A pool cleaner carries a loose steel bar as ballast, 22 mm in diameter, 70 mm long and 210 g in mass. It passes through a 3 mm web and sticks out equally on both sides. Design the cap that covers one end; the same cap goes on the other.

All distances are from the web's middle plane and the bar's axis. The cap stands on the web's face, at 1.5 mm, on a round plate of 34 mm diameter. Three hooks at 120 degrees hold it. They are 8 mm wide, with outer faces at radius 14.2 and barbs out to 14.9; the barbs' 40 degree slope begins at 9. Blades nearby leave radius 17.3 free.

The bar must not rattle sideways or get out when the head is dropped into the pool. The cap is pushed on by hand and sits in chlorinated water and sun. Quantity: 60,000 a year.

PP suits a snap that stays in chlorinated water. Plain PP turns brittle in the sun, so the grade must be UV-stabilised. A plain cup with draft is a simple injection moulding. The cup is 34 mm across at the web and 36.5 mm high. Its floor is 2.4 mm thick and leaves 0.6 mm to the bar's end, so the bar cannot hold the cap off the web.

Inside, a bead at radius 14.4 sits 0.5 mm behind the barbs. Bead and barb meet on the same 40 degree slope, so the cap strips off a solid core and still snaps.

The hooks need the space between bar and wall near the web. The bar is therefore centred at its far end, by four ribs 8 mm high that leave it 0.1 to 0.2 mm. The outer edge is rounded by 2.5 mm.

The model, in build123d:

```python
"""Weight cap. Its origin lies on the bar's axis at the web's face, 1.5 mm from the web's middle plane, and z points away from the web.
HOOK_CATCH, WEIGHT_FACE_Y and bead_ramp() count from the middle plane."""

import math
from build123d import *

DRAFT = 0.6
SLOPE = math.tan(math.radians(DRAFT))
RIB_SLOPE = math.tan(math.radians(1))
WEB_T = 3
WEIGHT_R = 17
CAP_WALL = 2.4
WEIGHT_BEAD_R = 14.4
HOOK_CATCH = 9.2
BARB = 0.5
BEAD_ANGLE = 40  # of bead and barb to the draw: a cap strips off its core, and its hooks hold it with 40 to 75 N
WEIGHT_FACE_Y, WEIGHT_EDGE = 38, 2.5
SLUG_D = 22
SLUG_RIBS, SLUG_RIB_T, SLUG_RIB_H = 4, 1.5, 8


def section(points, base=0):
    """Half section of a round piece from (radius, station) corners; the piece's origin lies at station base."""
    with BuildSketch(Plane.XZ) as half:
        with BuildLine():
            Polyline([(r, s - base) for r, s in points], close=True)
        make_face()
    return half.sketch


def rib(points, width, root, tip, base=0):
    """A narrow strip of a round section, centred on +x: width at station root, and thinning by its draft toward station tip."""
    reach = max(r for r, _ in points) + 1
    with BuildPart() as strip:
        revolve(section(points, base).rotate(Axis.Z, -30), Axis.Z, 60)
        with BuildSketch(Plane.YZ):
            over = math.copysign(1, tip - root)
            thin = width / 2 - abs(tip - root + 2 * over) * RIB_SLOPE
            Polygon((-width / 2, root - over - base), (width / 2, root - over - base), (thin, tip + over - base), (-thin, tip + over - base), align=None)
        extrude(amount=reach, both=True, mode=Mode.INTERSECT)
    return strip.part


def bead_ramp(out):
    """Height of the slope on which bead and barb meet, so far out from the bead's crest."""
    return HOOK_CATCH + out / math.tan(math.radians(BEAD_ANGLE))


high = WEIGHT_FACE_Y - WEB_T / 2
groove_r = WEIGHT_BEAD_R + BARB + 0.1
with BuildPart() as cap:
    Cone(WEIGHT_R, WEIGHT_R - high * SLOPE, high, align=(Align.CENTER, Align.CENTER, Align.MIN))
    fillet(cap.edges().group_by(Axis.Z)[-1], WEIGHT_EDGE)
    # bead for the body's hooks, and ribs that centre the slug
    floor = high - CAP_WALL
    revolve(section([(0, 0), (groove_r + 0.3, 0), (WEIGHT_BEAD_R + 0.1, 1), (WEIGHT_BEAD_R, HOOK_CATCH - WEB_T / 2), (groove_r, bead_ramp(BARB + 0.1) - WEB_T / 2),
                     (groove_r - 0.6, floor - 1), (groove_r - 1.6, floor), (0, floor)]), Axis.Z, mode=Mode.SUBTRACT)
    with PolarLocations(0, SLUG_RIBS, 180 / SLUG_RIBS):
        add(rib([(SLUG_D / 2 + 0.1, floor + 1), (SLUG_D / 2 + 0.2, floor - SLUG_RIB_H / 2), (groove_r, floor - SLUG_RIB_H), (groove_r, floor + 1)],
                SLUG_RIB_T, floor + 1, floor - SLUG_RIB_H))

result = cap.part
```
